Design the ring that closes the gap between a robot's shoulder housing and its upper arm.

Datum is the housing's flat face and the joint axis. The face has a groove of 102 mm inner radius, 3 mm wide and 4.5 mm deep. Opposite, 1.5 mm away, runs a flat milled rim on the arm, from 100 to 108 mm radius. The arm swings through 225° at up to 174°/s.

Outside there are strong water jets and dust; inside, a greased cable harness. The ring must stay put without screws or glue and must tolerate small errors in the gap. We build 400 arms a year.

A face seal with a soft lip suits this gap, because the lip follows small changes that a solid ring would not. NBR of 60 Shore A stands the grease. Rubbing speed is only 3.04 rad/s × 0.105 m = 0.32 m/s.

The foot is 3.6 mm wide for the 3 mm groove, so squeeze alone holds it. It is 3 mm high and lies wholly below the face. From it rises a lip, about 1.2 mm thick at the root, whose free tip stands 2.2 mm above the face. The 1.5 mm gap bends it back 0.7 mm, which is the allowance for gap errors.

The lip leans outward, so a jet from outside presses it harder onto the rim. Its tip lies near 105 mm radius, inside the milled band.

The ring is compression-moulded in one piece, without a joint. The mould parts at the foot, so flash stays away from the lip.

The part in CadQuery (millimetres):

```python
"""J2 seal."""

import cadquery as cq

SEAM = 1.5  # gap between two links
SEAL_GROOVE, SEAL_FOOT, SEAL_LIP = (3, 4.5), (3.6, 3), 0.7  # groove and foot: width and depth; how far the lip is bent back
J2_LOOP_R = 100
J2_SEAM_R = J2_LOOP_R + 2

SEAL_SHOULDER = SEAL_FOOT[1] - SEAL_GROOVE[1] - 0.4


def seal_profile(r):
    """As moulded; heights are from the grooved face, and the lip leans outward."""
    (width, depth), (foot, high), tip = SEAL_GROOVE, SEAL_FOOT, SEAM + SEAL_LIP
    inner, outer, root = r + (width - foot) / 2, r + (width + foot) / 2, high - depth
    return [
        (inner, -depth + 0.5),
        (inner + 0.5, -depth),
        (outer - 0.5, -depth),
        (outer, -depth + 0.5),
        (outer, SEAL_SHOULDER),
        (inner + 1.5, root),
        (r + 3.4, tip - 0.5),
        (r + 2.7, tip),
        (inner, root),
    ]


result = (
    cq.Workplane("XZ")
    .polyline(seal_profile(J2_SEAM_R))
    .close()
    .revolve(360, (0, 0), (0, 1))
)
```
